This hand lever locks the folding arm of a cargo drone. With x outward from the closed joint's face and y from the arm's axis, it turns on an 8 mm pin at (-20, -49), in a fixed lug 27 mm thick. It carries a roller, 14 mm across and 26 mm long, on an 8 mm pin at (34, -49.5), which hooks behind a block on the arm and bears on a set screw that stands 3 mm out of it; that block fills x = 0 to 24, out to y = -59, and is 24 mm high. Shut, the lever rests on a flat at y = -38, x = 45 to 96, 14 mm high. A 12 mm thick safety catch turns in it on a 4 mm pin at (80, -58), pushed by a 6 mm spring at x = 64, and a finger must reach it from outside. A 4 × 4 mm magnet sits at (14, -41), 18.3 mm above the middle. At full thrust an arm's rotors lift 1,050 N, 710 mm out from the joint. This prises the joint open over its edge, 36 mm above the arm's axis, with 1,050 × 710/36 = 20.7 kN. The latch holds 46/95.5 of that, or 10 kN, and the hinge, 46 mm to the other side of the axis, bears the rest. The lever works outdoors and swings open by 45 degrees, where the end of its back meets the lug, which is rounded 11 mm about the pin and slopes off at 35 degrees behind it. 1,200 a year.

The lever has to straddle the lug, the block and the roller, and still feel smooth in the hand. That makes it a hollow channel with rounded outside, which suits an investment casting in A356-T6. Only the pins' holes are drilled and reamed, through both cheeks at once so that they line up.

The cheeks stand 28.4 mm apart. This leaves 0.7 mm on each side of the lug for a thin wave washer, whose friction keeps the open lever where it is left. At the two 8 mm pins the cheeks are 7 to 8 mm thick, which gives pressed dowels a long seat. The 10 kN pull then presses on the seats with 10,000/(2 × 7.3 × 8) = 86 MPa at most, about half of the 165 MPa at which the alloy yields.

The back's inner face is at y = -62, 3 mm clear of the block. A 13 × 30 mm window in it lets the catch out to the finger. A small pad inside meets the flat at y = -38 and sets the shut position. The handle ends 126 mm from the pivot.

The model, in build123d:

```python
"""Latch lever."""

import functools
import math
from collections import defaultdict, namedtuple
from build123d import *

def sin(degrees):
    return math.sin(math.radians(degrees))


def cos(degrees):
    return math.cos(math.radians(degrees))


def tan(degrees):
    return math.tan(math.radians(degrees))


PITCH = {3: 0.5, 4: 0.7, 5: 0.8, 6: 1, 8: 1.25, 10: 1.5, 12: 1.75}  # ISO metric coarse
WAVE_GAP = 0.7
CAST_EDGE = 3
LEVER_PIN, LUG_R, LUG_Z, LUG_SLOPE, DOWEL_D, DOWEL_L, DOWEL_PRESS = (-20, -49), 11, 13.5, 35, 8, 45, 0.02
ROLLER_AT = (34, -49.5)
CHEEK_Z, LEVER_END, LEVER_WEB, LEVER_OPEN = LUG_Z + WAVE_GAP, 107, -62, 45
LEVER_ROWS = [  # x, inner edge, back, half height, corner radius of the back
    (-31, -39, -65, 20.5, 10), (-8, -39, -67, 22.5, 13), (15, -39, -68, 22.5, 14), (38, -39, -68, 22.5, 14), (61, -40, -67.5, 20.5, 13), (84, -43, -66.5, 17.5, 11), (107, -47, -65, 14, 9)]
KEEPER_AT = (84, -38)
CATCH_PIN = (80, -58)
CATCH_PIN_D = 4
CATCH_Z = 6
SPRING_X = 64
SPRING_D = 6
SPRING_SEAT = 2
LOCK_X = 14
LOCK_MAGNET = (4, 4)
LOCK_MAGNET_Z = 18.3
Bore = namedtuple("Bore", "at along d depth kind", defaults=["drill"])  # kind: drill, flat, ream, tap, blind tap
LOW = (Align.CENTER, Align.CENTER, Align.MIN)
UP, DOWN = (0, 0, 1), (0, 0, -1)


def rect(u0, u1, v0, v1, r=0):
    return [(u0, v0, r), (u1, v0, r), (u1, v1, r), (u0, v1, r)]


def centred(width, height, r=0, at=(0, 0)):
    return rect(at[0] - width / 2, at[0] + width / 2, at[1] - height / 2, at[1] + height / 2, r)


def mirrored(half, about="u"):
    """The half outline and its image about the u or v axis."""
    su, sv = (1, -1) if about == "u" else (-1, 1)
    return half + [(su * c[0], sv * c[1], *c[2:]) for c in reversed(half)]


def rounded_path(corners):
    """For each corner: where its rounding starts, its middle (None if sharp), and where it ends."""
    path = []
    for before, corner, after in zip(corners[-1:] + corners[:-1], corners, corners[1:] + corners[:1]):
        here, r = Vector(corner[:2]), corner[2] if len(corner) > 2 else 0
        a, b = (Vector(before[:2]) - here).normalized(), (Vector(after[:2]) - here).normalized()
        half = math.acos(max(-1, min(1, a.dot(b)))) / 2
        reach = r / math.tan(half)
        path.append((here + a * reach, here + (a + b).normalized() * (r / math.sin(half) - r) if r else None, here + b * reach))
    return path


def outline(corners):
    path, edges = rounded_path(corners), []
    for (start, middle, end), following in zip(path, path[1:] + path[:1]):
        if middle is not None:
            edges.append(Edge.make_three_point_arc(start, middle, end))
        if (following[0] - end).length > 1e-5:
            edges.append(Edge.make_line(end, following[0]))
    face = Face(Wire(edges))
    return face if face.normal_at().Z > 0 else -face


def across(axis, at):
    return {"X": Plane.YZ.offset(at), "Y": Plane.XZ.offset(-at), "Z": Plane.XY.offset(at)}[axis]


def pad(axis, corners, start, end, draft=0, mode=Mode.ADD, edge=0):
    """Extrudes an outline along an axis; with draft it narrows toward the end, whose edge may be rounded."""
    way = {"X": Vector(1, 0, 0), "Y": Vector(0, 1, 0), "Z": Vector(0, 0, 1)}[axis] * math.copysign(1, end - start)
    face = across(axis, start) * outline(corners)
    if not draft:
        return extrude(face, abs(end - start), dir=way, mode=mode)
    narrower = across(axis, end) * outline(inset(corners, abs(end - start) * tan(draft)))
    solid = Solid.make_loft([face.outer_wire(), narrower.outer_wire()], ruled=True)
    return add(solid.fillet(edge, solid.faces().sort_by(Axis((0, 0, 0), way))[-1].edges()) if edge else solid, mode=mode)


def cut(axis, corners, start, end, draft=0):
    pad(axis, corners, start, end, draft, Mode.SUBTRACT)


def lump(axis, corners, start, end, edge=CAST_EDGE, mode=Mode.ADD):
    """An extrusion with the edges of both its ends rounded."""
    prism = Solid.extrude(across(axis, start) * outline(corners), across(axis, end).origin - across(axis, start).origin)
    ends = prism.faces().filter_by(getattr(Axis, axis))
    add(prism.fillet(edge, ends.edges()), mode=mode)


def trim(axis, corners, start, end):
    """Takes away all that lies outside an outline."""
    scrap = across(axis, start) * outline(centred(1400, 1400)).cut(outline(corners))
    extrude(scrap, end - start, dir={"X": (1, 0, 0), "Y": (0, 1, 0), "Z": UP}[axis], mode=Mode.SUBTRACT)


def inset(corners, by):
    """The outline moved inward."""
    points = [Vector(c[:2]) for c in corners]
    hand = math.copysign(1, sum(a.cross(b).Z for a, b in zip(points, points[1:] + points[:1])))
    moved = []
    for before, here, after, corner in zip(points[-1:] + points[:-1], points, points[1:] + points[:1], corners):
        a, b = (here - before).normalized(), (after - here).normalized()
        to = here + Vector(0, 0, hand).cross(a + b) * (by / (1 + a.dot(b)))
        r = corner[2] if len(corner) > 2 else 0
        moved.append((to.X, to.Y, r and max(r - by * hand * math.copysign(1, a.cross(b).Z), 0.5)))
    return moved


def drill(bores):
    sizes = defaultdict(list)
    for bore in bores:
        sizes[bore.d, bore.depth].append(Plane(bore.at, z_dir=bore.along))
        if bore.kind == "blind tap":
            sizes[bore.d - PITCH[bore.d], bore.depth + 2 * PITCH[bore.d]].append(Plane(bore.at, z_dir=bore.along))
    for (d, depth), planes in sizes.items():
        with Locations(*planes):
            Cylinder(d / 2, depth, align=LOW, mode=Mode.SUBTRACT)


LEVER_HEEL = LEVER_PIN[0] - ((LEVER_PIN[1] - LEVER_WEB) * cos(LEVER_OPEN - LUG_SLOPE) - LUG_R) / sin(LEVER_OPEN - LUG_SLOPE)
LEVER_PLAN = [(LEVER_HEEL, -72), (98, -72), (LEVER_END - 0.5, -63, 3), (LEVER_END - 0.5, -51, 6), (90, -36), (LEVER_HEEL, -36, 13)]
LEVER_STOP = rect(49, 55, -6, 6, 2)
LEVER_CHANNELS = [rect(-45, 48, -CHEEK_Z, CHEEK_Z, 4), mirrored([(56, 16, 4), (LEVER_END + 12, 8.5, 4)])]
LEVER_WINDOW = rect(72, 102, -CATCH_Z - 0.5, CATCH_Z + 0.5, 2.5)
LEVER_SEATS = [Bore((SPRING_X, LEVER_WEB, 0), (0, -1, 0), SPRING_D + 1, SPRING_SEAT), Bore((LOCK_X, -38, LOCK_MAGNET_Z), (0, -1, 0), LOCK_MAGNET[0] + 0.2, LOCK_MAGNET[1] + 1.2)]
LEVER_BORES = [Bore((*at, DOWEL_L / 2 + 1), DOWN, d - DOWEL_PRESS, DOWEL_L + 2, "ream") for at, d in ((LEVER_PIN, DOWEL_D), (ROLLER_AT, DOWEL_D), (CATCH_PIN, CATCH_PIN_D))]


def hollow_lever(mode=Mode.SUBTRACT):
    for channel in LEVER_CHANNELS:
        lump("Y", channel, LEVER_WEB, -20, 1, mode)


@functools.cache
def lever_body():
    """The lever without its pins' holes."""
    with BuildPart() as body:
        loft([across("X", x) * outline(mirrored([(back, half, r), (inner, half, 1.5)])) for x, inner, back, half, r in LEVER_ROWS])
        trim("Z", LEVER_PLAN, -30, 30)
        pad("Y", LEVER_STOP, KEEPER_AT[1], -45)
        hollow_lever()
        cut("Y", LEVER_WINDOW, LEVER_WEB, -72)
        drill(LEVER_SEATS)
    return body.part


with BuildPart() as lever:
    add(lever_body())
    drill(LEVER_BORES)

result = lever.part
```
